- Sets where an input shaft stands along its axis in a closed gear unit. One lies at each end, so 6,000 a year are needed.
- Datum: the floor of a bearing seat. The seat has a 37 mm bore; its floor is a web, open inside 33 mm.
- On top sits a 25 x 37 x 7 ball bearing. Its outer ring is 33.2 mm inside; its inner ring, 28.8 mm outside, turns at up to 6,500 rpm.
- The gap to fill varies from unit to unit between 0.3 and 0.8 mm, nominally 0.5. At the front the shaft must come within 0.1 mm of its place; at the rear the end play is taken up.
- Axial load: an estimated 170 N in an emergency stop. Greased; it doesn't turn in its seat.

Machining both covers and the shaft closely enough to need no adjustment would cost more than choosing a ring at assembly. So this is a plain flat ring, cut in several thicknesses from 0.3 to 0.8 mm; 0.5 is the nominal one.

Hard spring strip is sold rolled to close thickness, which is the only size that matters here. A laser cuts every thickness with the same program, and tumbling removes the burrs that would otherwise falsify the setting.

The outside is 36.6 mm, so it drops into the 37 mm seat without catching. The bore is 33 mm, level with the web's, which supports the bearing's outer ring across its face and stays at least 1.9 mm clear of the turning inner ring, even when the shim lies 0.2 mm off centre against the seat's wall. The 170 N spread over that face is little more than 1 MPa.

The part in OpenSCAD (millimetres):

```openscad
// Shim. Lies under the outer ring of each ball bearing.

$fn = 96;

web_bore = 33;
shim_d = 36.6;
shim_t = 0.5;  // chosen from 0.3 to 0.8: the front one sets the shaft within 0.1, the rear one the end play
bore = web_bore;
outside = shim_d;
thickness = shim_t;

linear_extrude(thickness)
    difference() {
        circle(d = outside);
        circle(d = bore);
    }
```
